Two upright pickup coils in rubber sleeves, 12 mm across and 22 mm long over all, sense a robotic mower's boundary wire from under its nose, and this part holds them close to the lawn and closes the chassis floor round them. From a datum on the floor's underside, midway between the coils, these stand 56 mm to each side, under 14 mm holes; screws come down through 4.5 mm holes at 0 and 76 mm to each side, 12.5 mm ahead and behind, and a 1.5 mm foam gasket, to be squeezed to 1 mm, lies against that underside between two beads 1.5 mm high, in a channel 3.7 mm wide whose outer edge measures 182.3 × 52.3 mm with 12 mm corners. There is room for 28 mm below the floor, 29 mm behind and 35 mm ahead, and at 23 mm down castor wheels swing in to 92 mm from the middle; it meets hose water, wet grass and stones, and 4,000 are needed a year.

The coils need plastic round them, as a metal tray would screen the wire's signal. Glass-filled polypropylene takes water and knocks, and one moulding can hold coils, screws and seal.

It is an oblong tub with a 3 mm floor, ending 23 mm below the chassis. The walls lean out by 4 degrees, so the underside is narrower than the rim and passes the castor wheels, and the mould releases easily. A 4 mm radius round the bottom edge lets grass and stones slide off.

Six bosses rise 1 mm above the rim and touch the chassis floor. They set the gasket's squeeze to 1 mm however hard the screws are driven. Each has a pilot hole for a thread-forming screw from inside the chassis, so no screw head faces the lawn. The coils press into two sockets, 14 mm high, whose bore is 11.7 mm at the bottom and opens slightly upward to start them.

CAD program (CadQuery, mm):

```python
"""Coil cover. The oblong cover under the nose; it carries the boundary coils.
Forward is +y and up is +z; the origin lies on the lawn under the middle of the drive axle, so the brief's datum is at (0, 352, 78)."""

import math
import cadquery as cq

FLOOR_Z = 78
EDGE_R = 4
WELL_X, WELL_Y, WELL_Z, WELL_WALL, WELL_FLARE = 89, (328, 376), 55, 3, 4  # oblong cover between the castors
WELL_SCREWS = [(x, y) for x in (-76, 0, 76) for y in (339.5, 364.5)]
PILOT = 3.4
BOSS_D = 8.6
PIN_DRAFT = 0.6
FOAM_SEAT = 1
COIL_D = 12
COIL_X = 56
COIL_Y = 352
COIL_Z = WELL_Z + WELL_WALL


def tan(degrees):
    return math.tan(math.radians(degrees))


def well_plan(inset=0.0):
    """The rounded outline of the well, moved inward; its corners stay concentric."""
    return (
        cq.Sketch()
        .rect(2 * (WELL_X - inset), WELL_Y[1] - WELL_Y[0] - 2 * inset)
        .vertices()
        .fillet(10 - inset)
    )


def flared(inset, z0, z1):
    """A prism on the well's outline at z0 that widens toward z1 by the flare."""
    top = well_plan(inset - (z1 - z0) * tan(WELL_FLARE))
    return (
        cq.Workplane("XY", origin=(0, sum(WELL_Y) / 2, z0))
        .placeSketch(well_plan(inset), top.moved(cq.Location((0, 0, z1 - z0))))
        .loft(ruled=True)
    )


def pegs(d, z0, z1, draft, places):
    """Bosses, or the cores of holes: d across at z0, narrowing toward z1 by the draft."""
    height = abs(z1 - z0)
    cone = cq.Solid.makeCone(
        d / 2,
        d / 2 - height * tan(draft),
        height,
        cq.Vector(0, 0, z0),
        cq.Vector(0, 0, math.copysign(1, z1 - z0)),
    )
    return cq.Workplane("XY").pushPoints(places).eachpoint(cone)


rim, coils = FLOOR_Z - FOAM_SEAT, [(COIL_X, COIL_Y), (-COIL_X, COIL_Y)]

cover = (
    flared(0, WELL_Z, rim)
    .faces("<Z")
    .edges()
    .fillet(EDGE_R)
    .cut(flared(WELL_WALL - 0.5, COIL_Z, rim))
    .union(pegs(BOSS_D, FLOOR_Z, COIL_Z, -0.6, WELL_SCREWS))
    .union(pegs(COIL_D + 4, COIL_Z + 14, COIL_Z, -0.6, coils))
    .cut(pegs(PILOT, FLOOR_Z, COIL_Z, PIN_DRAFT, WELL_SCREWS))
    .cut(pegs(COIL_D - 0.3, COIL_Z, COIL_Z + 14, -0.5, coils))
)

result = cover
```
